Please design the upright that steadies four hand-pushed syringes at the rear of a desk-top water-powered arm. Measure from the middle of the 120 mm wide base, at its top face.

- The base is 2.5 mm thick, with three mortises 10.2 x 2.7 mm at x = -30, 0 and 30.
- A lid lies 20 mm above the base.
- Three upright plates, 2.5 mm thick, cross yours at x = -56, 0 and 56. Each is slotted from below to half its height.
- The barrels are 13.8 mm outside, with axes 10 mm up at x = ±15 and ±45.

The thumb's 20 N goes into the barrel flanges, which other pieces hold 19.5 mm behind yours. To change a syringe, the user lifts the lid off, tips the barrel 5 degrees nose down and draws it back. That raises it about 0.5 mm where it passes your piece. Indoor use; 20,000 a year.

The wall only has to guide barrels and tie the rack together, so it is a flat piece of 2.5 mm plywood, laser-cut with all its openings in one setting.

It fills the space between base and lid, 120 x 20 mm. Three 10 mm tabs reach 2.5 mm down, through the base but not past it. Slots 10 mm deep from the top edge meet the crossing plates' slots at half height. They are 2.7 mm wide, for sheet scatter and glue, and flare at the mouth so that the plates find their way in.

The bores are 14.2 mm wide, 0.4 mm over the barrel. Each is 1 mm longer upward, which gives the tipped barrel its 0.5 mm with some to spare. A round bore would jam it.

That leaves 1.9 mm of wood above each bore and about 2.5 mm between an outer bore and its slot. These are the fragile places until the crossing plates are glued in.

CAD program (OpenSCAD, mm):

```openscad
// Rack wall, drawn lying flat: X runs across the base from its middle, Y is the height above its top face, Z goes through the sheet.

$fn = 96;

PLY = 2.5;          // model makers' basswood plywood
PLAY = 0.2;         // a slot is this much wider than the sheet's nominal thickness
SLOT = PLY + PLAY;  // mortises and halving slots take the thickest sheet and a glue line
LEAD_IN = 0.4;      // on tenons and at the mouths of halving slots
TENON = 10;
BASE_W = 120;
RACK_H = 20;
CONTROL_PITCH = 30;
CONTROL_X = [for (k = [0:3]) CONTROL_PITCH * (k - 1.5)];
WALL_TENON_X = [for (k = [-1:1]) CONTROL_PITCH * k];
CHEEK_X = [-56, 0, 56];
RACK_BORE = 14.2;
RACK_LIFT = 1;

// A tongue with its corners cut.
module tenon(length, width) {
    x = length / 2;
    y = width / 2;
    half = [[x, LEAD_IN - y], [x, y - LEAD_IN], [x - LEAD_IN, y], [LEAD_IN - x, y]];
    polygon(concat(half, -half));
}

// Slot for a crossing plate, running from its mouth along +X.
module halving(depth) {
    y = SLOT / 2;
    side = [[-1, y + LEAD_IN], [0, y + LEAD_IN], [LEAD_IN, y], [depth, y]];
    polygon(concat(
        [for (p = side) [p[0], -p[1]]],
        [for (i = [len(side) - 1:-1:0]) side[i]]
    ));
}

// Upright slot, centred, with its end arcs RACK_LIFT apart.
module rack_bore() {
    hull()
        for (y = [-RACK_LIFT / 2, RACK_LIFT / 2])
            translate([0, y]) circle(d = RACK_BORE);
}

module wall() {
    linear_extrude(height = PLY)
        difference() {
            union() {
                translate([-BASE_W / 2, 0]) square([BASE_W, RACK_H]);
                for (x = WALL_TENON_X)
                    translate([x, 0]) tenon(TENON, 2 * PLY);
            }
            for (x = CHEEK_X)
                translate([x, RACK_H]) rotate(-90) halving(RACK_H / 2);
            for (x = CONTROL_X)
                translate([x, (RACK_H + RACK_LIFT) / 2]) rack_bore();
        }
}

wall();
```
